- Closes a gap inside a mower's belt guard: the guard's left wall is cut away beside the engine, and fingers could reach the pulley there.
- Datum: crankshaft axis at the middle of the pulley. The deck is 166 mm below.
- Parts to clear: pulley 107 mm across and 18 mm wide; a clutch housing 122 mm across begins 47 mm ahead.
- Guard's left wall: its inside starts 54 mm left and 91 mm up, and falls outwards at 69° to the level. Its upper 120 mm is whole from 7 mm behind the datum forwards. Welding to it is allowed.
- A flat bulkhead stands 87 mm ahead, and ends 72 mm left of the shaft. The engine begins 13 mm behind up to 62 mm left of the shaft, and 20 mm behind further out. Its foot, 84 to 106 mm below the shaft, begins only 36 mm behind, and the bed under it stands 23 mm behind.
- It lifts off with the guard, so it may not touch deck, bulkhead or engine.
- 300 a year, no load but a hand's push.

The screen hangs from the guard, so removing the guard bares the belt in one go and nothing is left to refit. It is an upright sheet 72 mm left of the shaft, which leaves 11 mm to the clutch housing and more to the pulley.

Its length of 98.5 mm runs from 15 mm behind the pulley's middle, close to the crankcase, nearly to the bulkhead. The lower edge stays 4 mm above the deck, so it never carries the guard's weight.

By itself it doesn't shut the gap fully. Under the crankcase its rear edge stands 21 mm from the engine's foot, in an opening about 23 mm high: a finger goes through, and the pulley is some 65 mm away, where ISO 13857 asks for 120 mm. The screen can't reach in there, or the crankcase would keep the guard from lifting off. The engine bed's designer is therefore asked for an upright tab of 4 mm sheet, welded to the bed, with its inner face 72 mm left of the shaft like the screen's, from 19 to 33 mm behind the datum and with its top 88 mm below the shaft. That leaves 4 mm or less to screen, crankcase and foot. Until the bed has the tab, this hole stays open, and the screen may not be made.

A second hole would stay open above the screen if its upper lip ended where the guard's wall does. There the wall ends 13 mm ahead of the crankcase, over some 30 mm of its slope, and the pulley is only some 30 mm away, where 120 mm is asked for too. The upper lip therefore reaches back 8 mm past the wall, to 15 mm behind the datum, and is 20 mm long. That leaves 5 mm to the crankcase, and 3 mm sideways to the part of the engine that begins 13 mm behind. Above the lip a slot of 6 to 7 mm remains between wall and engine, for which 20 mm to the pulley is enough.

Two lips do the rest, the upper one 20 mm long and the front one 16 mm. The upper one is folded by 21° to lie flat on the sloping wall, where it is spot welded. The front one turns outwards at the bulkhead's edge, leaves a gap of only about 4 mm there, and stiffens the free edge. It ends 50 mm below the upper fold, to clear the sloping wall; above it the gap is 7 mm. In 1.5 mm DC01 it matches the guard for welding. Laser-cut, folded, and powder coated with the guard.

CAD program (OpenSCAD, mm):

```openscad
// Guard screen. Hangs in the guard left of the pulley, spot welded to the left wall. The solid's x runs forward, its y up and its z toward the shaft; the brief's datum lies at (-55, 336, 73.5).

$fn = 96;
eps = 0.01;

DECK_Z = 170;
GUARD_T = 1.5;
GUARD_R = 2;
GUARD_Z = 430;
GUARD_Y = 52;
GUARD_LEFT = 69;
GUARD_GAP = 4;
SCREEN_Y = 72;
SCREEN_X = [-70, 25];
SCREEN_LIP = 16;
SCREEN_LAP = 20;  // the upper lip: behind the end of the guard's wall it shuts the hole ahead of the crankcase

// The height of the guard's sloping inside at this y.
function under_guard(y) =
    GUARD_Z - GUARD_T - GUARD_R + GUARD_R * cos(GUARD_LEFT)
    - (y - GUARD_Y - GUARD_R * sin(GUARD_LEFT)) * tan(GUARD_LEFT);

lean = 90 - GUARD_LEFT;
outside = GUARD_R + GUARD_T;
low = DECK_Z + GUARD_GAP;
top = under_guard(SCREEN_Y - GUARD_R + outside * cos(lean)) - outside * sin(lean);
lap = [SCREEN_X[0], SCREEN_X[1] - GUARD_R];
lip = [low, under_guard(SCREEN_Y + outside + SCREEN_LIP) - GUARD_GAP];

// Section of a bend up by `angle` and its flange; the bend starts at x = 0 and its root reaches into the sheet.
module bend(angle, length) {
    steps = ceil($fn * angle / 360);
    root = GUARD_T;
    polygon(concat(
        [[-root, 0]],
        [for (i = [0 : steps]) let (a = angle * i / steps)
            [outside * sin(a), outside - outside * cos(a)]],
        [for (r = [outside, GUARD_R])
            [r * sin(angle) + length * cos(angle), outside - r * cos(angle) + length * sin(angle)]],
        [for (i = [steps : -1 : 0]) let (a = angle * i / steps)
            [GUARD_R * sin(a), outside - GUARD_R * cos(a)]],
        [[-root, GUARD_T]]
    ));
}

union() {
    translate([SCREEN_X[0], low, 0])
        cube([SCREEN_X[1] - SCREEN_X[0], top - low, GUARD_T]);

    // upper lip, leaning toward the shaft
    translate([lap[0], top, 0])
        rotate([90, 0, 90])
            linear_extrude(lap[1] - lap[0])
                bend(lean, SCREEN_LAP);

    // front lip, folded away from the shaft
    translate([SCREEN_X[1], lip[1], 0])
        rotate([90, 0, 0])
            linear_extrude(lip[1] - lip[0])
                translate([0, GUARD_T])
                    mirror([0, 1])
                        bend(90, SCREEN_LIP);
}
```
